Please design the cover for a terminal box behind a woodworking machine. Under it lie 400 V terminals, and fine wood dust settles on everything.

The box is a closed length of sheet-metal trough, earthed and open at the top. Measured from the middle of the opening:
- The long walls are 3 thick, with outer faces at ±110.
- At each end a flange runs outward from 185 to 217.
- Four M5 nuts sit in the flanges at (±206, ±80).
- A foam gasket, 3 thick, is glued round the rim. It seals when squeezed to about 2.1. Along the long walls it is only 8 wide.

Nothing holds the cover down between the end flanges. An electrician opens it now and then with a hex key. 200 a year.

The difficulty is the long sides: 412 mm between screws, with foam pushing up all the way. The cover has to hold the gasket down there by its own stiffness.

I make it a flat plate of 3 mm DC01. Bending stiffness goes with the cube of thickness, so it is 3.4 times as stiff as 2 mm sheet, and it needs no folded rim that would catch on the trough. It is laser-cut and powder-coated.

It still bows a little. A soft foam that pushes with 0.01 N/mm² at 2.1 loads it with 0.06 N/mm along the two 3 mm wall edges. Over 412 mm that lifts the middle by 5 x 0.06 x 412^4 / (384 x 210000 x 495) = 0.2 mm, and the foam on the end flanges brings it to about 0.3. With 2.1 at the screws, the gasket is then squeezed only to 2.4 there, which misses the 2.1 at which it seals. So the drawing says, and a label on top repeats for the electrician, that the cover is screwed down until the gasket is 1.8 at the corners; the middle then comes to about 2.1. A foam five times as firm would lose more than half of its squeeze in the middle, so the gasket must be a soft one.

The screws alone do not earth the cover reliably: it lies on foam, and powder parts it from the screw heads. A loose 400 V wire could make it live. Toothed washers under the heads would not cure that, as the screws pull only against soft foam, with about 50 N each. So an M6 stud, 12 long, is welded on underneath and kept free of powder. With a toothed washer and a nut, it holds a green-and-yellow earth wire to the trough, as thick as the supply's wires and long enough to lay the cover aside. The stud stands in the middle, about 100 from the long wall that carries the terminals, whichever way round the cover goes on.

The trough has no place for the wire's other end inside the box. Its designer is asked for a bare M6 stud, 12 long, on the inside of the opposite long wall at half height; without it the cover is not earthed.

The cover also has the yellow warning sign for electricity on top, ISO 7010 W012, 100 wide, as nothing else shows what lies under it.

The outline, 434 x 220 with 3 mm corners, ends flush with the flanges and the trough's walls, so the whole gasket is covered and nothing sticks out. Four 5.5 holes take the M5 screws with a little play for the nuts' positions. The outer edges are broken by 0.3 for the electrician's hands.

The model, in CadQuery:

```python
"""Terminal lid."""

import cadquery as cq

CLEAR = {3: 3.4, 4: 4.5, 5: 5.5, 6: 6.6, 8: 9, 10: 11, 30: 30.5}
STOUT_SHEET = 3
EDGE_BREAK = 0.3  # cut edges that a hand meets are broken

TROUGH_WIDTH = 220
TERMINAL_ROOM = 370
TERMINAL_FLANGE = 32
TERMINAL_SCREWS = (TERMINAL_ROOM + 42, 160)

TERMINAL_LID = (TERMINAL_ROOM + 2 * TERMINAL_FLANGE, TROUGH_WIDTH, 3)
EARTH_STUD = (6, 12)  # M6 weld stud: diameter, length


def terminal_cover(thick):
    length, width, radius = TERMINAL_LID
    return (
        cq.Workplane("XY")
        .box(length, width, thick, centered=(True, True, False))
        .edges("|Z")
        .fillet(radius)
        .faces("<Z or >Z")
        .edges()
        .chamfer(EDGE_BREAK)
        .faces(">Z")
        .workplane(origin=(0, 0, thick))
        .rarray(*TERMINAL_SCREWS, 2, 2)
        .hole(CLEAR[5])
    )


def make_terminal_lid():
    """On the drawing and on a label on top: screw down until the gasket is 1.8 at the corners. Warning sign ISO 7010 W012 on top, 100 wide."""
    diameter, length = EARTH_STUD
    stud = cq.Workplane("XY").circle(diameter / 2).extrude(-length)
    return terminal_cover(STOUT_SHEET).union(stud)  # for the earth wire; it and the sheet under the wire's lug are masked from the powder


result = make_terminal_lid()
```
